- A machine of 1,150 kg, loaded, has a fold-out arm on each side. This roller at the arm's end catches the machine if it leans, and lets it keep rolling.
- Datum: the collar face of the arm's steel stub. From there the journal is 24.7 mm across and 86 mm long, ending at a 30 mm washer.
- The stub points outward and 13.5° down. At 78 mm from the collar its axis is 77 mm above level floor.
- In normal travel the roller must stay at least 20 mm off the floor.
- Load: 4 kN, about a third of the machine, for short spells at walking pace.
- Wet, gritty sites and finished indoor floors that must not be marked; nobody will grease it.
- 80 a year.

No grease and no marks on floors point to a plastic roller running straight on the steel stub. Acetal slides dry, takes up little water and turns cleanly. At 80 a year an injection mould would not pay, so I turn the acetal from bar.

The diameter is 104 mm. Because the stub slopes, the outer end hangs lowest, and there the roller clears the floor by 26 mm. The same slope means that the outer edge touches first. A 7 mm chamfer at each end keeps that edge from being a sharp corner that tears, and the roller can be fitted either way round.

Solid acetal would fail on soft finished floors. All 4 kN stands on the blunt corner where the outer chamfer begins. Oak dents at about 35 MPa, so it needs 4,000 / 35 = 114 mm² to carry the load, and a hard corner sinks in by more than 1 mm before it has that. So the acetal is only a core, 74 mm across, under a 15 mm tread of non-marking polyether polyurethane, 90 Shore A. At a stiffness of about 30 MPa the tread gives by some 5.3 mm at the corner and stands on about 950 mm². The floor then sees 4,000 / 950 = 4.2 MPa on average and 30 x 5.3 / 15 = 11 MPa at the corner, a third of what dents oak. The tread is squeezed by a third there, which it stands for short spells.

Polyurethane does not bond to acetal, so it is cast into three dovetail grooves round the core, which hold it down and keep it from sliding off sideways. Each groove is 4 mm deep, 6 mm wide at its mouth and 10 mm at its floor, and their middles lie 15, 42.5 and 70 mm from one end. The model shows the finished roller as one solid, without the seam inside it, so the core is turned to the sizes given here. The tread needs no key against turning: the load presses it onto the core 37 mm from the axis, where its grip has three times the leverage of the drag in the bore. It is poured over size in a plain open mould, and then tread and bore are turned to size.

The roller is 85 mm long on an 86 mm journal, which leaves 1 mm of end play. The bore is 25 mm, so it has 0.3 mm of play. Under 4 kN the bore sees 4,000 / (24.7 x 85) = 1.9 MPa on average. Its outer end takes several times that, which acetal stands for short spells, so I do without a bush.

The part in OpenSCAD (millimetres):

```openscad
// Stabiliser roller.

$fn = 192;

ROLLER_D = 104;
ROLLER_L = 85;
ROLLER_BORE = 25;

r = ROLLER_D / 2;
bore = ROLLER_BORE / 2;

// the acetal core and the polyurethane tread cast onto it, as one solid
rotate_extrude()
    polygon([
        [bore + 1, 0],
        [r - 7, 0],
        [r, 7],
        [r, ROLLER_L - 7],
        [r - 7, ROLLER_L],
        [bore + 1, ROLLER_L],
        [bore, ROLLER_L - 1],
        [bore, 1]
    ]);
```
